- Binds two capacitor cells, their board and an end cover into one pack, and gives it the outline that a chassis clip grips: round-ended, 25.8 x 13.1 mm.
- Datum: the cells' vent faces, midway between their axes. Each cell is 12.7 mm in diameter and 45 mm long, with its edges rounded 0.8 mm; the axes are 12.7 mm apart.
- Each cell has a groove 3 mm wide and 0.7 mm deep, centred at 42 mm.
- Board: round-ended, 23.6 x 12 mm, from 45 to 46.6 mm.
- Cover: round-ended, 23.8 x 12.1 mm, from 48.1 to 48.6 mm.
- Vents 8 mm across, centred on the cells' front faces, must stay open.
- A 3.2 mm lead leaves at the front, 4.7 mm above the cells' axes.
- Air up to 55 °C; only brief heat is allowed.
- 100,000 a year.

The clip leaves 0.2 mm a side round the cells, too thin for a moulded case. I use PVC shrink film, 0.18 mm before shrinking and 0.2 mm after, die-cut and punched flat, seamed into a tube and shrunk in a hot tunnel. The seam's lap is 0.4 mm thick, so it must run along the middle of the underside, where its inner layer lies in the valley between the cells; on a round end it would stand 0.2 mm into the clip.

The overhanging ends turn in as rims. The front one comes in 1.2 mm from the outside and stays 1.35 mm clear of the vents, with a round notch for the lead. It bears mostly on the cells' rounded edges, with only 0.2 mm on their flat faces. The rear rim laps 2 mm over the cover.

Each side sinks 0.45 mm at the grooves, which helps to hold the cells lengthwise, and 0.85 mm at the board, where 23.7 mm inside meets 23.6 mm of board. Three 3 mm holes lie along the top, 15 mm apart.

The part in FreeCAD (millimetres):

```python
"""Outer sleeve. y = 0 is its outer front face, 0.2 in front of the cells' vent faces."""

import math
import FreeCAD as App
import Part
from FreeCAD import Vector

CAN_D = 12.5
CELL_L = 45
JACKET = 0.1
CELL_D = CAN_D + 2 * JACKET
BOARD_T = 1.6
COVER_W, COVER_H, COVER_T = 23.8, 12.1, 0.5
BED_T = 1.5
WALL = 0.2
PACK_W, PACK_H = 2 * (CELL_D + WALL), CELL_D + 2 * WALL
BOARD_Y = WALL + CELL_L
COVER_Y = BOARD_Y + BOARD_T + BED_T
PACK_L = COVER_Y + COVER_T + WALL
FRONT_EDGE, REAR_EDGE, FRONT_RIM, REAR_RIM = 1, 0.6, 1.2, 2
WAIST = [(40.2, 0), (42.2, 0.45), (44.4, 0), (46.4, 0.85), (48, 0.55)]  # along the pack, and how far each side has sunk
HOLE_D, HOLE_FIRST, HOLE_PITCH = 3, 9, 15
HOLE_Y = [HOLE_FIRST + k * HOLE_PITCH for k in range(3)]
LEAD_D = 3.2  # a 4.0 tube, shrunk
SNUG = 0.05
LEAD_Z = PACK_H - WALL - (LEAD_D + SNUG) / 2


def slot(width, height, y):
    """Wire of a round-ended slot across the pack at y."""
    r = height / 2
    x = width / 2 - r
    return Part.Wire([
        Part.LineSegment(Vector(-x, y, r), Vector(x, y, r)).toShape(),
        Part.Arc(Vector(x, y, r), Vector(x + r, y, 0), Vector(x, y, -r)).toShape(),
        Part.LineSegment(Vector(x, y, -r), Vector(-x, y, -r)).toShape(),
        Part.Arc(Vector(-x, y, -r), Vector(-x - r, y, 0), Vector(-x, y, r)).toShape(),
    ])


def front_face(shape):
    return min(shape.Faces, key=lambda f: f.CenterOfMass.y)


def rear_face(shape):
    return max(shape.Faces, key=lambda f: f.CenterOfMass.y)


def shrunk_form(inset):
    """The pack's outside, or what lies so far within it: straight over the cells, waisted at their beads and at the board."""
    rows = [(y0 + (y1 - y0) * k / 4, a + (b - a) * math.sin(math.pi * k / 8) ** 2)
            for (y0, a), (y1, b) in zip(WAIST, WAIST[1:]) for k in range(4)] + WAIST[-1:]
    sections = [slot(PACK_W - 2 * (inset + sunk), PACK_H - 2 * inset, y) for y, sunk in rows]
    waist = Part.makeLoft(sections, True, False, False, 8)
    front = front_face(waist).extrude(Vector(0, inset - WAIST[0][0], 0))
    rear = rear_face(waist).extrude(Vector(0, PACK_L - WAIST[-1][0] - inset, 0))
    form = waist.fuse(front).fuse(rear)
    form = form.makeFillet(FRONT_EDGE - inset, front_face(form).Edges)
    return form.makeFillet(REAR_EDGE - inset, rear_face(form).Edges)


# open over the vents, and where the lead leaves
front_opening = Part.Face(
    slot(PACK_W - 2 * FRONT_RIM, PACK_H - 2 * FRONT_RIM, 0)
).extrude(Vector(0, 2 * FRONT_EDGE, 0)).fuse(
    Part.makeCylinder(LEAD_D / 2, 2 * FRONT_EDGE, Vector(0, 0, LEAD_Z - PACK_H / 2), Vector(0, 1, 0))
)

# the rim that traps the cover
rear_opening = Part.Face(
    slot(COVER_W - 2 * REAR_RIM, COVER_H - 2 * REAR_RIM, PACK_L)
).extrude(Vector(0, -REAR_EDGE, 0))

holes = Part.makeCompound([Part.makeCylinder(HOLE_D / 2, PACK_H, Vector(0, y, 0)) for y in HOLE_Y])

result = (
    shrunk_form(0)
    .cut(shrunk_form(WALL))
    .cut(front_opening)
    .cut(rear_opening)
    .cut(holes)
)
Part.show(result)
```
